In a crawler's travel drive the outer housing turns and drives the track's sprocket; it is also the ring gear of both planetary stages. Positions run outward from the sprocket's mid-plane. Two angular contact bearings, 150 × 190 × 20, fill the space from −20 to 20 mm. The planets, module 2.5 with a profile shift of −0.3, need a ring of 69 teeth: one set runs from 37 to 69 mm, the other from 93 to 110 mm. The sprocket has a 212 mm bore, its web starts at −8 mm, and nine M12 screws hold it on a 240 mm circle. A face seal of 195 mm closes the inner end; its standing half starts at −36 mm. A cover with a 182 mm spigot and eighteen M6 screws on a 196 mm circle closes the outer end at 120 mm. Drive torque is 3,000 N m, and the brake can hold 4,700. It runs in oil inside and mud outside, 400 a year.

One body has to be gear, bearing housing and sprocket hub. I take 42CrMo4, which can be hardened at the teeth, and sand-cast it with its flange, since turning a 264 mm flange from solid would waste most of the bar.

Both planet sets use the same 69 teeth, so one toothing from 36 to 112 mm serves them. It is broached right through: the tooth roots lie at 177 mm, and the bores at both ends are 182 mm or more. Outside the roots 17 mm of wall remain.

The bearings go in from the inner end against a shoulder at 20 mm, and a snap ring holds them. The flange ends at −8 mm, so the sprocket sits over the bearings. Nine threads in its 20 mm thickness take the screws, and the 212 mm outside centres the sprocket.

The inner end has a 10° ramp behind a lip for the face seal's rubber ring. The outer end has eighteen M6 threads for the cover.

CAD program (FreeCAD, mm):

```python
"""Gear case. The ring gear: it turns, and carries the sprocket."""

import math
import FreeCAD as App
import Part
from FreeCAD import Vector

LEAD = 1  # lead-in chamfer
GROOVE_PLAY = 0.2
BEARING_PRESS = 0.02
DRIVE_SEAL = dict(d=182, D=195)
SEAL_SEAT_DEPTH = 9
SEAL_SEAT_OVER = 5.5
SEAL_SEAT_RAMP = 10
SEAL_LIP = 0.3
SEAL_LIP_L = 1.8
SPROCKET_WEB = (-8, 6)
SPROCKET_BOLTS, SPROCKET_PCD = 9, 240
CASE_D, CASE_IN, CASE_OUT, CASE_FLANGE_D, CASE_FLANGE_T, CASE_ROOM_D = 212, -34, 120, 264, 20, 182
COVER_SCREWS = 18
COVER_PCD = 196
COVER_SCREW_DEPTH = 13
COVER_SPIGOT_L = 8
NOSE_END = 36
MAIN_BEARING = dict(d=150, D=190, B=20, inner=0, groove=194, ring=2.5)  # a pair of 71830, back to back, with a light ring
SLIP = 0.06
MODULE, RING_TEETH, SHIFT, BACKLASH, RING_TIP_D = 2.5, 69, 0.3, 0.12, 168
TEETH_END = CASE_OUT - COVER_SPIGOT_L
COARSE = {4: 0.7, 5: 0.8, 6: 1, 8: 1.25, 10: 1.5, 12: 1.75, 16: 2, 20: 2.5, 24: 3}


def polar(r, angle):
    return r * math.cos(math.radians(angle)), r * math.sin(math.radians(angle))


def circle_of(count, d, start=0):
    return [polar(d / 2, start + k * 360 / count) for k in range(count)]


def chamfered(points):
    """The corners of an outline; a third number is that corner's chamfer."""
    out = []
    for k, p in enumerate(points):
        if len(p) == 2:
            out.append(p)
            continue
        for q in (points[k - 1], points[(k + 1) % len(points)]):
            step = p[2] / math.dist(p[:2], q[:2])
            out.append((p[0] + (q[0] - p[0]) * step, p[1] + (q[1] - p[1]) * step))
    return out


def half_section(points):
    """Radius and height of a turned piece, to be revolved about z."""
    corners = [Vector(x, 0, z) for x, z in chamfered(points)]
    return Part.Face(Part.makePolygon(corners + corners[:1]))


def turned(points):
    return half_section(points).revolve(Vector(0, 0, 0), Vector(0, 0, 1), 360)


def flank(teeth, module, shift, backlash, root, tip, steps=6):
    """Radius and half angle along one flank of a 20 degree involute tooth, from the root up."""
    pressure, pitch = math.radians(20), module * teeth / 2
    base = pitch * math.cos(pressure)
    involute = lambda r: math.sqrt((r / base) ** 2 - 1) - math.acos(base / r)
    half = (module * (math.pi / 2 + 2 * shift * math.tan(pressure)) - backlash) / (2 * pitch) + involute(pitch)
    radii = [root + (tip - root) * (k / steps) ** 1.4 for k in range(steps + 1)]
    return [(r, math.degrees(half - involute(r))) for r in radii]


def gear(teeth, module, shift, backlash, z, root, tip):
    """A spur gear's outline at height z, with a tooth on +x."""
    side, step = flank(teeth, module, shift, backlash, root, tip), 360 / teeth

    def at(r, angle):
        return Vector(*polar(r, angle), z)

    def flank_edge(middle, way):
        curve = Part.BSplineCurve()
        curve.interpolate([at(r, middle + way * a) for r, a in side])
        return curve.toShape()

    edges = []
    for k in range(teeth):
        edges.append(flank_edge(k * step, -1))
        edges.append(Part.Arc(*[at(tip, k * step + way * side[-1][1]) for way in (-1, 0, 1)]).toShape())
        edges.append(flank_edge(k * step, 1))
        edges.append(Part.Arc(at(root, k * step + side[0][1]), at(root, (k + 0.5) * step), at(root, (k + 1) * step - side[0][1])).toShape())
    return Part.Face(Part.Wire(edges))


def drilled(d, depth, tap, tap_depth, point=140):
    """A blind hole down from z = 0 with the drill's point; a thread stands at its major diameter."""
    mouth = [(tap / 2, 0), (tap / 2, -tap_depth), (d / 2, -tap_depth)]
    return turned([(0, 0), *mouth, (d / 2, -depth), (0, -depth - d / 2 / math.tan(math.radians(point / 2)))])


def tapped(m, depth):
    return drilled(m - COARSE[m], depth + 3 * COARSE[m], m, depth)


def housing(b):
    """The outer rings turn, so their seats are N7."""
    return b["D"] - BEARING_PRESS


def ring_z(b):
    return b["inner"] + b["B"]


def groove_points(b):
    """A snap ring's groove in a bore, from its outer side inward."""
    high = ring_z(b) + b["ring"] + GROOVE_PLAY
    return [(housing(b) / 2, high), (b["groove"] / 2, high), (b["groove"] / 2, ring_z(b)), (housing(b) / 2, ring_z(b))]


def ramp_r(seal, depth):
    return (seal["D"] + SEAL_SEAT_OVER) / 2 + SEAL_LIP - (depth - SEAL_LIP_L) * math.tan(math.radians(SEAL_SEAT_RAMP))


def seal_seat(seal, mouth, way):
    """A toric's seat, from its mouth to its floor: the lip that keeps it in, then the ramp. way is +1 where the floor lies toward +z."""
    r = (seal["D"] + SEAL_SEAT_OVER) / 2
    return [(r + SEAL_LIP, mouth), (r, mouth + way * SEAL_LIP), (r, mouth + way * SEAL_LIP_L / 2), *[(ramp_r(seal, depth), mouth + way * depth) for depth in (SEAL_LIP_L, SEAL_SEAT_DEPTH)]]


def gear_case_section():
    b, r, seat = MAIN_BEARING, (CASE_D - SLIP) / 2, SPROCKET_WEB[0]
    return [(housing(b) / 2, CASE_IN + SEAL_SEAT_DEPTH, LEAD / 2), *seal_seat(DRIVE_SEAL, CASE_IN, 1)[::-1], (r, CASE_IN, LEAD),
            (r, seat - CASE_FLANGE_T), (CASE_FLANGE_D / 2, seat - CASE_FLANGE_T, LEAD), (CASE_FLANGE_D / 2, seat, LEAD), (r, seat), (r, CASE_OUT, LEAD),
            (CASE_ROOM_D / 2, CASE_OUT, LEAD), (CASE_ROOM_D / 2, TEETH_END), (RING_TIP_D / 2, TEETH_END), (RING_TIP_D / 2, NOSE_END), (CASE_ROOM_D / 2, NOSE_END), (CASE_ROOM_D / 2, b["B"]), (housing(b) / 2, b["B"]),
            *[(x, -z) for x, z in reversed(groove_points(b))]]


RING_SPACES = dict(teeth=RING_TEETH, module=MODULE, shift=-SHIFT, backlash=-BACKLASH, root=RING_TIP_D / 2 - 0.2, tip=MODULE * (RING_TEETH / 2 + 1.25 - SHIFT))
COVER_HOLES = circle_of(COVER_SCREWS, COVER_PCD, 90)
CASE_HOLES = circle_of(SPROCKET_BOLTS, SPROCKET_PCD, 90)

case = turned(gear_case_section())
case = case.cut(gear(z=NOSE_END, **RING_SPACES).extrude(Vector(0, 0, TEETH_END - NOSE_END)))
holes = [Part.makeCylinder(12 / 2, CASE_OUT - CASE_IN, Vector(x, y, CASE_IN)) for x, y in CASE_HOLES]
screw_hole = tapped(6, COVER_SCREW_DEPTH)
holes += [screw_hole.translated(Vector(x, y, CASE_OUT)) for x, y in COVER_HOLES]
case = case.cut(holes)

result = case
Part.show(result)
```
